The upper half of a drone's motor pod joins the motor to the arm; the datum is the motor's axis at the arm's height, with x outward and z up. The motor stands on z = 20 with four M4 threads on a 36 mm circle at 45 degrees, its 10 mm shaft, with a circlip whose ears sweep a 17.4 mm circle, reaches 2.4 mm below that face, and its three 3.5 mm wires come down at x = -26 with a plug of 21 x 8 mm; the arm is a 30 x 1.5 mm tube ending at x = -39, with a 4.1 mm vertical hole at x = -50, and the lower half meets this one at z = 0, with M3 screws at x = 21, y = ±26 and at x = -79 and -70, y = ±19.5. Inside, a controller 36 mm wide fills x = -28 to 18 up to z = 3.5, with a plug on it up to 11.5; the lamp in the lower half's outer end has a flange 37.2 mm wide that reaches x = 40 and z = 1.5, inside this half; the motor pulls up with 116 N and twists with 3.3 N m, in rain and spray, and 12,000 are needed a year.

Lift on the motor bends the tube's clamp with up to 116 N x 85 mm = 10 N m, so I want metal. At 12,000 a year a die casting in A380 pays, painted against spray. Its draft is mostly 2 degrees outside and 3 inside.

It is a 76 mm cup with a 2.2 mm wall and a 2.8 mm roof. A nose 44 mm wide and 6 mm high covers the lamp's flange. The motor's M4 screws come from below through the roof, and a 20 mm opening clears the end of the shaft. A slot of 10.5 x 24 mm lets the wires' plug through, and a rubber grommet can shut it afterward.

A half-round neck, 46 mm long, grips the tube. Its radius is 0.04 mm under the tube's, and the split is relieved by 0.5 mm there, so the four clamp screws press on the tube and not on the joint. A cast 4 mm peg enters the tube's hole and keeps the motor upright.

The clamp lugs are drilled for M3, and two bosses at the outer end are tapped for the lower half's screws.

The model, in CadQuery:

```python
"""Motor mount."""

import math
import cadquery as cq

CAST_OUT, CAST_IN = 2, 3  # draft of die castings, outside and inside
M3_CLEAR = 3.4
M4_CLEAR = 4.5
M3, M3_PITCH = 3, 0.5
CLAMP_BITE = 0.04  # a split clamp is so much tighter a side than its tube
DRILL_POINT = 118
OUTER_D = 30
OUTER_WALL = 1.5
POD_D, POD_TOP, POD_WALL = 76, 20, 2.2
POD_NECK, POD_TUBE_END, POD_NECK_D = -85, -39, 35
POD_NOSE, POD_NOSE_W, POD_BROW = 43, 44, 6
CLAMP_SCREWS = [(x, y) for x in (-79, -70) for y in (-19.5, 19.5)]
CLAMP_GAP, CLAMP_LUG = 0.5, 7.5  # each side of the split
POD_PEG_X, POD_PEG_D = -50, 4  # a peg in each half enters the tube and sets the motor upright
COVER_SCREWS = ((21, -26), (21, 26))
GATE_PAD = 15  # a flat for the die's gate
PHASE_X = -26
PHASE_SLOT, POD_ROOF = (10.5, 24), 2.8  # the slot passes the motor's plug, and a grommet shuts it
MOTOR_PCD = 36


def lean(depth, angle):
    """How far a face at that angle runs off over that depth."""
    return abs(depth) * math.tan(math.radians(angle))


def drafted(x0, x1, width, z0, z1, draft, radius):
    """A block with rounded corners, centred on y, that narrows from z0 up to z1."""
    profile = cq.Sketch().rect(x1 - x0, width).vertices().fillet(radius)
    return cq.Workplane("XY", origin=((x0 + x1) / 2, 0, z0)).placeSketch(profile).extrude(z1 - z0, taper=draft)


def half_round(profile):
    """The upper half of a profile of (radius, x), revolved about x."""
    return cq.Workplane("XY").polyline([(x, r) for r, x in profile]).close().revolve(180, (0, 0, 0), (1, 0, 0))


def peg(at, along, d, length, draft):
    """A round boss or hole from a point, narrowing by the draft."""
    cone = cq.Solid.makeCone(d / 2, d / 2 - lean(length, draft), length, cq.Vector(*at), cq.Vector(0, 0, along))
    return cq.Workplane(obj=cone)


def pod_room():
    """All that the die's core forms in the upper half of a pod."""
    depth = POD_TOP - POD_ROOF
    r = OUTER_D / 2 - CLAMP_BITE
    room = peg((0, 0, 0), 1, POD_D - 2 * POD_WALL, depth, CAST_IN).edges(">Z").chamfer(1)
    room = room.union(drafted(20, POD_NOSE - POD_WALL, POD_NOSE_W - 2 * POD_WALL, 0, POD_BROW - POD_WALL, CAST_IN, 1.5))
    room = room.union(
        half_round([(0, POD_NECK - 4), (r, POD_NECK - 3), (r, POD_TUBE_END), (r - 4, POD_TUBE_END + 1), (r - 4, -25), (0, -25)])
    )
    room = room.cut(peg((POD_PEG_X, 0, r + 0.5), -1, POD_PEG_D, OUTER_WALL + 1.2, CAST_OUT))
    for x, y in COVER_SCREWS:
        room = room.cut(peg((x, y, depth + 1), -1, 8.4, depth + 1, CAST_IN))

    # the clamp's gap
    gap = (
        cq.Workplane("XZ")
        .polyline([(POD_NECK - 5, 0), (-41, 0), (-42, CLAMP_GAP), (POD_NECK - 5, CLAMP_GAP)])
        .close()
        .extrude(30, both=True)
    )
    room = room.union(gap)

    # room for the motor's shaft, screws and phase wires
    under = POD_TOP - 3
    room = room.union(peg((0, 0, under), 1, 20, 3, 2 * CAST_IN))
    screws = (
        cq.Workplane("XY", origin=(0, 0, under))
        .polarArray(MOTOR_PCD / 2, 45, 360, 4)
        .circle((M4_CLEAR + 0.5) / 2)
        .extrude(3, taper=5)
    )
    room = room.union(screws)
    length, width = PHASE_SLOT
    return room.union(drafted(PHASE_X - length / 2, PHASE_X + length / 2, width, under, POD_TOP, CAST_IN, 3))


def pod_half():
    """The upper half of the pod, before drilling."""
    r = POD_NECK_D / 2
    x0, x1, y = CLAMP_SCREWS[0][0], CLAMP_SCREWS[-1][0], CLAMP_SCREWS[-1][1]
    half = peg((0, 0, 0), 1, POD_D, POD_TOP, CAST_OUT).edges(">Z").chamfer(0.8)
    half = half.union(drafted(15, POD_NOSE, POD_NOSE_W, 0, POD_BROW, CAST_OUT, 3))
    ribs = [corner for x in range(-60, -40, 5) for corner in ((r, x - 1.2), (r + 1.6, x - 0.7), (r + 1.6, x + 0.7), (r, x + 1.2))]
    half = half.union(
        half_round([(0, POD_NECK - 1), (r - 4, POD_NECK - 1), (r, POD_NECK), *ribs, (r, -35), (r - 4, -31), (0, -31)])
    )
    half = half.union(drafted(x0 - 4.4, x1 + 4.4, 2 * (y + 4), 0, CLAMP_LUG, CAST_OUT, 3))
    half = half.union(cq.Workplane("XY").box(GATE_PAD, POD_D / 2, 2, centered=(True, False, False)))
    return half.cut(pod_room())


mount = pod_half()

clamp_holes = cq.Workplane("XY", origin=(0, 0, -1)).pushPoints(CLAMP_SCREWS).circle(M3_CLEAR / 2).extrude(CLAMP_LUG + 1)
mount = mount.cut(clamp_holes)

thread = 8
core_r, core_depth = (M3 - M3_PITCH) / 2, thread + 3 * M3_PITCH
tapped = (
    cq.Workplane("XZ")
    .polyline(
        [
            (0, 0),
            (M3 / 2, 0),
            (M3 / 2, thread),
            (core_r, thread),
            (core_r, core_depth),
            (0, core_depth + lean(core_r, 90 - DRILL_POINT / 2)),
        ]
    )
    .close()
    .revolve(360, (0, 0, 0), (0, 1, 0))
)
for x, y in COVER_SCREWS:
    mount = mount.cut(tapped.translate((x, y, 0)))

result = mount
```
